A cart's front bumper hangs low, ahead of the frame. Design the arm that joins it to the right side rail. Dimensions run from the nose (y), the floor (z) and outward from the centre line (x).

The rail's inner face is at x 240 and its lower edge at z 178. Two M6 screws come through it from outside at y 112 and 132, z 199; there is no room for a spanner inside. The bumper's flat back is at y 30, from z 30.5 to 57.5, with an M5 thread at x 217, z 44.

If the cart drives against a post at its right corner, the bumper pushes this arm back with 520 N. The bumper's lead climbs the arm on two push-in ties for 5.5 mm holes, with a 60 mm long connector between them. Nothing may hang below z 25. Quantity: 300 a year.

The load runs backward and the arm rises backward, so an upright plate standing edge-on to the push is stiffest. It is laser cut from 4 mm S235, with one bend at the foot for the bumper's flange.

The sloping part is about 38 mm wide. Just under the rail it sees 520 × 0.134 = 70 N m, or 72 N/mm². The flange's bolt sits 21 mm inboard of the plate, so the flange's 28 x 4 mm section carries 10.9 N m at 146 N/mm². The same 10.9 N m goes on up the slope, where it bends the plate sideways with 4.9 N m (48 N/mm²) and twists it with 9.8 N m (52 N/mm² of shear). With the 72 this makes at most √(120² + 3 × 52²) = 150 N/mm², so slope and flange are loaded about alike. The steel yields at 235.

Weld nuts for the two M6 screws sit on the inner face, so the arm is fixed from outside alone. The tie holes are 126 mm apart along the slope, which leaves room for the connector. The piece is tumbled and powder coated, with the nuts' threads bare.

The model, in build123d:

```python
"""Bumper arm right: the left arm, mirrored. x runs to the cart's left here, so outward dimensions are negative on this arm."""

from build123d import *

WIDTH = 495
CLEAR = {3: 3.4, 4: 4.5, 5: 5.5, 6: 6.6, 8: 9, 10: 11}
WELD_NUT = {6: (8, 11, 5), 8: (10.5, 14, 6.5), 10: (12.5, 17, 8)}  # DIN 929: hole, across flats, height
RAIL_T = 5
CAP_WALL = 2.5
RAIL_X = WIDTH / 2 - CAP_WALL
RAIL_SIDE_Z = 199
TIE_HOLE = 5.5
PLATE_T = 4
BUMPER_Z = 44
BUMPER_H = 28
BUMPER_D = 30
BUMPER_SCREW_X = 217
ARM_SCREWS_Y = (112, 132)
ARM_X = RAIL_X - RAIL_T
ARM_OUTLINE = [(38, 30), (70, 30), (144, 178), (144, 214), (101, 214), (101, 178), (42, 58), (38, 58)]
ARM_TIES = [(62, 56), (120, 168)]


def outline(points, r=0):
    """A polygon, its corners rounded by r."""
    with BuildSketch() as sketch:
        Polygon(*points, align=None)
        if r:
            fillet(sketch.vertices(), r)
    return sketch.sketch


def bent(points, t, r=None):
    """The section of a sheet t thick that lies left of a line of points, bent to the inside radius r (t if left out)."""
    r, line = r or t, [Vector(p) for p in points]
    ways = [(b - a).normalized() for a, b in zip(line, line[1:])]
    lefts = [Vector(-w.Y, w.X) for w in (ways[0], *ways, ways[-1])]
    other = [p + (a + b) * (t / (1 + a.dot(b))) for p, a, b in zip(line, lefts, lefts[1:])]
    with BuildSketch() as sketch:
        Polygon(*line, *reversed(other), align=None)
        for p, q, a, b in zip(line[1:], other[1:], ways, ways[1:]):
            for corner, radius in zip((p, q), (r + t, r) if a.cross(b).Z > 0 else (r, r + t)):
                fillet(sketch.vertices().sort_by_distance(corner)[0], radius)
    return sketch.sketch


def along_x(sketch, x0, x1, mode=Mode.ADD):
    """Extrudes a sketch in (y, z); along_z takes (x, y)."""
    extrude(Plane.YZ.offset(x0) * sketch, amount=x1 - x0, dir=(1, 0, 0), mode=mode)


def along_z(sketch, z0, z1, mode=Mode.ADD):
    extrude(Plane.XY.offset(z0) * sketch, amount=z1 - z0, dir=(0, 0, 1), mode=mode)


def holes(axis, level, points, d, depth=7):
    """Holes along an axis, reaching depth to each side of a level."""
    with Locations({"x": Plane.YZ.offset(level), "y": Plane.XZ.offset(-level), "z": Plane.XY.offset(level)}[axis]):
        with Locations(*points):
            Hole(d / 2, depth)


def make_bumper_arm_left():
    low, high = BUMPER_Z - BUMPER_H / 2, BUMPER_Z + BUMPER_H / 2
    with BuildPart() as arm:
        along_x(outline(ARM_OUTLINE), ARM_X - PLATE_T, ARM_X)
        fillet(arm.edges().filter_by(Axis.X).group_by(Axis.Z)[-1], 5)
        along_z(bent([(BUMPER_SCREW_X - 11, BUMPER_D), (ARM_X, BUMPER_D), (ARM_X, BUMPER_D + 10)], PLATE_T), low, high)
        holes("x", ARM_X, [(y, RAIL_SIDE_Z) for y in ARM_SCREWS_Y], WELD_NUT[6][0])
        holes("x", ARM_X, ARM_TIES, TIE_HOLE)
        holes("y", BUMPER_D, [(BUMPER_SCREW_X, BUMPER_Z)], CLEAR[5])
    return arm.part


piece = make_bumper_arm_left()

with BuildPart() as part:
    add(piece)
    mirror(about=Plane.YZ, mode=Mode.REPLACE)

result = part.part
```
